A small 400 V coil is wound with 0.04 mm wire, too fine to lead out of the bobbin. A terminal is needed at each end of the winding.

- Bobbin: glass-filled plastic, with a round blind hole of 1.3 mm, 3.5 mm deep, for each terminal.
- The bobbin's flange overhangs the terminal to 6.3 mm from the hole's floor. The winding's end is wrapped round the terminal just beyond the flange, at 6.5 mm, and soldered; it must not slip round while it is wrapped.
- A stranded lead (AWG26) is soldered on further out, 8 mm from the hole's floor.
- It is pressed in before winding and has to stay firm through winding and soldering.
- Current: 5 mA.
- Two a coil, so 100,000 a year.

A square pin does both jobs that a round one does badly. At 1 mm square it measures 1.41 mm over its corners, so in a 1.3 mm hole the four corners bite by about 0.06 mm each. The flats stay clear, and the plastic is not stressed all round. Outside, the same corners key the wrapped wire, which cannot slip round.

The length is 9 mm: 3.5 mm in the bobbin and 5.5 mm free. The flange overhangs 2.8 mm of the free length; the last 2.7 mm takes the wrapped end at 6.5 mm and the lead at 8 mm. The two joints are only 1.5 mm apart on solid brass, so the second soldering melts the first again. The wrapped turns have to hold the winding's end meanwhile, and the lead must be kept still until both joints have set.

Brass C260 is stiff enough to press in and solders well; tinning keeps it so in store. The current is too small to matter. The pin is straightened and cut from square wire, with no other shaping.

CAD program (OpenSCAD, mm):

```openscad
// Coil pin. Its corners bite into the bobbin's round hole, and key the wrapped wire.

$fn = 96;

COIL_PIN = 1;
COIL_PIN_L = 9;

translate([-COIL_PIN / 2, -COIL_PIN / 2, 0])
    cube([COIL_PIN, COIL_PIN, COIL_PIN_L]);
```
